When a gripper finger is changed, it must return to the same place on its jaw. Jaw and finger foot meet on a flat face, where two M4 screws 12 mm apart clamp them; around each screw the jaw has a 6 mm bore 2.5 mm deep and the foot a matching one 3 mm deep. The locating pieces sit in these bores, must go in and out by hand, see coolant, and may have to take a 750 N cross pull between the two of them; each gripper gets two, so 1,200 are needed a year.

The two bores are 5.5 mm deep together, and the screw runs through their middle. A plain sleeve round the screw therefore locates the finger without extra holes.

It is 5.3 mm long, which leaves 0.2 mm so that the faces clamp and not the sleeve. An outside diameter of 5.97 mm gives 0.03 mm of play, enough to fit it by hand. The 4.2 mm bore clears the M4 screw.

The wall's section is 14.1 mm². If the screws' clamping slips, 750 N over two sleeves shears them at 27 MPa, which is low for stainless 303. That steel also stands coolant and turns cleanly from bar, with the second end faced in another collet.

Both outer edges have 0.3 mm chamfers, so either end finds its bore.

The model, in CadQuery:

```python
"""Centring sleeve."""

import cadquery as cq

EDGE = 0.3
SLEEVE_D = 6
SLEEVE_BORE = 4.2
SLEEVE_L = 5.3
SLEEVE_PLAY = 0.03


result = (
    cq.Workplane("XY")
    .circle((SLEEVE_D - SLEEVE_PLAY) / 2)
    .extrude(SLEEVE_L)
    .faces("<Z or >Z")
    .edges()
    .chamfer(EDGE)
    .faces(">Z")
    .workplane(origin=(0, 0, 0))
    .hole(SLEEVE_BORE)
)
```
